A plastic cover closes the rear of a small servo motor and must keep out dust and hosed water (IP55). Design the seal between the cover's rim and the motor's metal face; 5,000 are needed a year.

- Shared outline: a 40 mm square with two opposite corners of 3 mm radius and two of 21.5 mm. One side is squared off over a width of 26 mm for a cable outlet.
- The cover's rim is 1.6 mm wide, measured in from that outline.
- A step on the metal face begins 1.75 mm inside the outline and locates the cover. It is cut back at the two 3 mm corners, and at the squared-off side it keeps to the 21.5 mm curve. At these three corners it lies up to about 4 mm inside the rim.
- Hard stops leave 1.15 mm between rim and face once the cover's two screws are tight.
- Once squeezed, the seal may stand out of the outline by 0.5 mm at most.
- About 75 °C inside, with traces of grease.
- The cover comes off for service.

The stops fix the gap at 1.15 mm, so the sheet's thickness alone sets the squeeze. A 1.5 mm sheet is pressed by 0.35 mm, or 23 %. That seals without asking much of two screws.

The strip follows the rim. Its outer edge lies 0.15 mm inside the outline. Rubber keeps its volume, so the squeezed band widens by about 0.44 mm and stands out by 0.3 mm at most. Its inner edge lies 1.6 mm inside, 0.15 mm clear of the locating step where the two run side by side. That leaves a band 1.45 mm wide. So narrow a ring is limp. The step holds most of it in place while the cover goes on, but not the two 3 mm corners, nor the corner of the squared-off side, where the step is up to about 4 mm away. There the strip can slip inward from under the rim, and the cover would leak. A thin dab of contact adhesive must therefore tack it to the metal face at each of these three corners before the cover goes on.

The squared-off side is followed too, as the rim runs there and the 1.15 mm gap under it would otherwise stand open.

I choose NBR because it stands grease and this temperature. The part is flat and of one thickness, so a single knife die cuts it from sheet, and no mould is needed.

The part in CadQuery (millimetres):

```python
"""Cover gasket."""

import cadquery as cq

FRAME, ROUND_CORNER, SQUARE_CORNER = 40, 21.5, 3
COVER_WALL = 1.6
PLATEAU_PLAY = 0.15
GASKET_T = 1.5
OUTLET_W = 26


def body_section(inset=0.0, pad=False):
    """The motor's section, so far inside its skin. The pad squares off part of one round corner, under a lead outlet."""
    half, reach = FRAME / 2 - inset, OUTLET_W / 2 - inset
    section = (
        cq.Workplane("XY")
        .rect(2 * half, 2 * half)
        .extrude(GASKET_T)
        .edges("(<X and >Y) or (>X and <Y)")
        .fillet(ROUND_CORNER - inset)
        .edges("(>X and >Y) or (<X and <Y)")
        .fillet(SQUARE_CORNER - inset)
    )
    if pad:
        section = section.union(
            cq.Workplane("XY").center(half / 2, 0).rect(half, 2 * reach).extrude(GASKET_T)
        )
    return section


gasket = body_section(PLATEAU_PLAY, pad=True).cut(body_section(COVER_WALL, pad=True))

result = gasket
```
